A 46 kg battery has to stand raised inside a battery-driven cart, so that two people can slide it out level through an opening in the cart's end.

Datum is the top of the cart's base plate, at the middle of the battery's place. The opening's sill is 141 mm high and starts 192 mm from the datum; on the opposite side a wall stands at 116 mm. The base has M8 threads at ±70 mm in the sliding direction and ±312 mm across it.

The battery's case measures 210 mm in the sliding direction by 480 mm across. Lugs 5 mm thick run out to 275 mm each side, with 9 mm holes at ±70 and ±260 mm. It is bolted from above, and nobody can reach underneath.

In a buffer strike the cart may stop at 7 m/s² across the sliding direction and 10 m/s² along it. Dry, indoors. One per cart, 20 carts a year.

The battery must come out over the sill without being lifted, so its seat is 143 mm high, 2 mm above the sill. A bridge bent from one sheet gives that height with four bends and no welding. I use 3 mm S235, laser-cut, bent and zinc-plated.

The top is 580 mm across the sliding direction, so the lugs lie close to the legs and the sheet hardly bends between them. It is 216 mm long in the sliding direction, which leaves 8 mm to the wall. The feet turn outward, where their four M8 screws can be reached beside the battery.

As nobody can hold a nut below, the top has four 11 mm holes for M8 rivet nuts.

A stop at 7 m/s² across the legs pushes with 320 N, 160 N on each. At 143 mm that is 23 N m, and a leg 216 × 3 mm sees 71 MPa. In the sliding direction the legs stand edgewise and are far stiffer.

The model, in FreeCAD:

```python
"""Battery tray."""

import FreeCAD as App
import Part
from FreeCAD import Vector

STOUT_SHEET = 3
CLEAR = {3: 3.4, 4: 4.5, 5: 5.5, 6: 6.6, 8: 9, 10: 11, 12: 13.5, 16: 17.5}
RIVET_NUTS = {5: (7, 11), 6: (9, 13), 8: (11, 16)}  # hole, length when set
WAIST = 500
RECESS_LOW = 638
BASE = WAIST - STOUT_SHEET
BATTERY_SCREWS = (70, 260)
TRAY_TOP, TRAY_HALF, TRAY_SCREWS = RECESS_LOW + 2, (108, 290), (70, 312)  # the battery slides out level over the sill
Z = Vector(0, 0, 1)
SIGNS = [(sx, sy) for sx in (-1, 1) for sy in (-1, 1)]


def corners(x, y):
    return [(sx * x, sy * y) for sx, sy in SIGNS]


def round_bends(shape, radius, points):
    """Fillets the edges along x whose middles are at the given (y, z) points."""
    middles = [Vector(0, y, z) for y, z in points]
    edges = [e for e in shape.Edges if any(e.CenterOfMass.distanceToPoint(m) < 0.01 for m in middles)]
    return shape.makeFillet(radius, edges)


def holes(d, start, end, centres):
    return [Part.makeCylinder(d / 2, end - start, Vector(x, y, start), Z) for x, y in centres]


def make_battery_tray():
    (x, y), high, foot = TRAY_HALF, TRAY_TOP - BASE, TRAY_SCREWS[1] + 14
    t = STOUT_SHEET
    line = [(-foot, t), (-y, t), (-y, high), (y, high), (y, t), (foot, t)]
    other = [(foot, 0), (y - t, 0), (y - t, high - t), (t - y, high - t), (t - y, 0), (-foot, 0)]
    points = [Vector(-x, py, pz) for py, pz in line + other]
    section = Part.Face(Part.makePolygon(points + points[:1]))
    part = section.extrude(Vector(2 * x, 0, 0))

    # the inside radius is one thickness
    part = round_bends(part, t, [(-y, t), (y, t), (t - y, high - t), (y - t, high - t)])
    part = round_bends(part, 2 * t, [(t - y, 0), (y - t, 0), (-y, high), (y, high)])

    cutters = holes(CLEAR[8], 0, t, corners(*TRAY_SCREWS))
    cutters += holes(RIVET_NUTS[8][0], high - t, high, corners(*BATTERY_SCREWS))
    return part.cut(cutters)


result = make_battery_tray()
Part.show(result)
```
